In a self-aligning gearbox bearing, 40 rollers in two rows need spacing and, when the bearing is swung open for inspection, holding. This part does both.

Datum: the bearing's centre and mid-plane.
- Rollers: 20 a row, 12 mm thick, 9 mm long; middles 52.485 mm out on lines leaning 7° to each side; axes square to those lines; rows offset by 9°
- Inner ring: a land 95 mm in diameter and 2.2 mm wide on the mid-plane, to centre on; end shoulders, also 95 mm, to be slid over
- Outer ring: a sphere of 58.5 mm radius, in which the part swings freely
- Rollers enter along their axes from the two open sides, lifted 0.5 mm over a lip
- Swung open, no roller may leave radially or stand more than about 0.1 mm out in its place
- About 440 rpm, in oil at 100 °C, sometimes scarce
- 20,000 a year

Rollers come in from the sides, so the cage is a central ring with open-ended prongs, in one piece. Spun-cast brass CC754S runs well on hard steel when oil is short, and its prongs can spring as a roller passes the lip. It is turned from tube, milled from both sides and tumbled.

Each pocket is a 12.2 mm bore along the roller's axis, with a flat floor 0.1 mm behind the roller. The outside diameter of 110.5 mm takes the prongs past the roller axes, so the mouth is at least 0.8 mm narrower than a roller. Sinking the bore 0.1 mm inward brings its lips closer and holds the float to about 0.1 mm. The cost is only 0.05 mm of play a side at the lips.

Prongs are about 4 mm thick at their narrowest, and the web between opposite floors about 3 mm. A 1.8 mm rib with a 95.2 mm bore rides on the land. The outside stays 2.8 mm clear of the sphere.

The part in FreeCAD (millimetres):

```python
"""Cage."""

import math

import FreeCAD as App
import Part
from FreeCAD import Vector

SPHERE_R = 58.5  # the outer raceway; the inner ones are hollowed to the same radius
CONTACT = 7
CLEARANCE = 0.06  # radial, ISO 5753 group N, set by the grade of roller chosen for each pair of rings
ROLLERS = 20  # in each row
ROLLER_D = 12
ROLLER_L = 9
FLOOR_PLAY = 0.1
LAND_D = 95  # both shoulders; the land between the raceways is as high
CAGE_D, CAGE_W = 110.5, 20  # the prongs reach over the rollers: a pocket's mouth is 0.8 (at its floor) to 1.4 narrower than a roller
TIP_D, TAPER_W = 109.5, 3  # the prongs' backs fall away toward their tips
PRONG_BORE = 100
RIB_W, RIB_FILLET = 1.8, 0.4  # the rib that rides on the land
RIB_BORE = LAND_D + 0.2
POCKET_D = 12.2  # a bore along the roller's axis
POCKET_SINK = 0.1  # it lies so far inside that axis, so that its lips hold a swung-out roller close to the raceway
PITCH = 360 / ROLLERS
FIRST = PITCH / 4  # of each row, seen from its own side: the rows stand half a pitch apart
SEAT_R = SPHERE_R - ROLLER_D / 2 - CLEARANCE / 4  # centre of a roller, along its line of contact
FLOOR = ROLLER_L / 2 + FLOOR_PLAY  # from that line in to the pocket's floor


def seat(row, k):
    """Place of roller k in row 0 or 1: x along its line of contact, z out through its outer end."""
    return (
        App.Placement(Vector(0, 0, 0), App.Rotation(Vector(1, 0, 0), 180 * row))
        * App.Placement(Vector(0, 0, 0), App.Rotation(Vector(0, 0, 1), FIRST + k * PITCH))
        * App.Placement(Vector(0, 0, 0), App.Rotation(Vector(0, 1, 0), -CONTACT))
        * App.Placement(Vector(SEAT_R, 0, 0), App.Rotation())
    )


outline = Part.makePolygon([
    Vector(PRONG_BORE / 2 - RIB_FILLET, 0, RIB_W / 2),
    Vector(RIB_BORE / 2, 0, RIB_W / 2),
    Vector(RIB_BORE / 2, 0, 0),
    Vector(CAGE_D / 2, 0, 0),
    Vector(CAGE_D / 2, 0, CAGE_W / 2 - TAPER_W),
    Vector(TIP_D / 2, 0, CAGE_W / 2),
    Vector(PRONG_BORE / 2, 0, CAGE_W / 2),
    Vector(PRONG_BORE / 2, 0, RIB_W / 2 + RIB_FILLET),
])
bend = RIB_FILLET * (1 - math.sqrt(0.5))
fillet = Part.Arc(
    Vector(PRONG_BORE / 2, 0, RIB_W / 2 + RIB_FILLET),
    Vector(PRONG_BORE / 2 - bend, 0, RIB_W / 2 + bend),
    Vector(PRONG_BORE / 2 - RIB_FILLET, 0, RIB_W / 2),
).toShape()
profile = Part.Face(Part.Wire(outline.Edges + [fillet]))
half = profile.revolve(Vector(0, 0, 0), Vector(0, 0, 1), 360)
cage = half.fuse(half.mirror(Vector(0, 0, 0), Vector(0, 0, 1))).removeSplitter()

in_seat = App.Placement(Vector(-POCKET_SINK, 0, -FLOOR), App.Rotation(Vector(0, 0, 1), 180))
pockets = []
for row in (0, 1):
    for k in range(ROLLERS):
        pocket = Part.makeCylinder(POCKET_D / 2, CAGE_W)
        pocket.Placement = seat(row, k) * in_seat
        pockets.append(pocket)

result = cage.cut(pockets).removeSplitter()
Part.show(result)
```
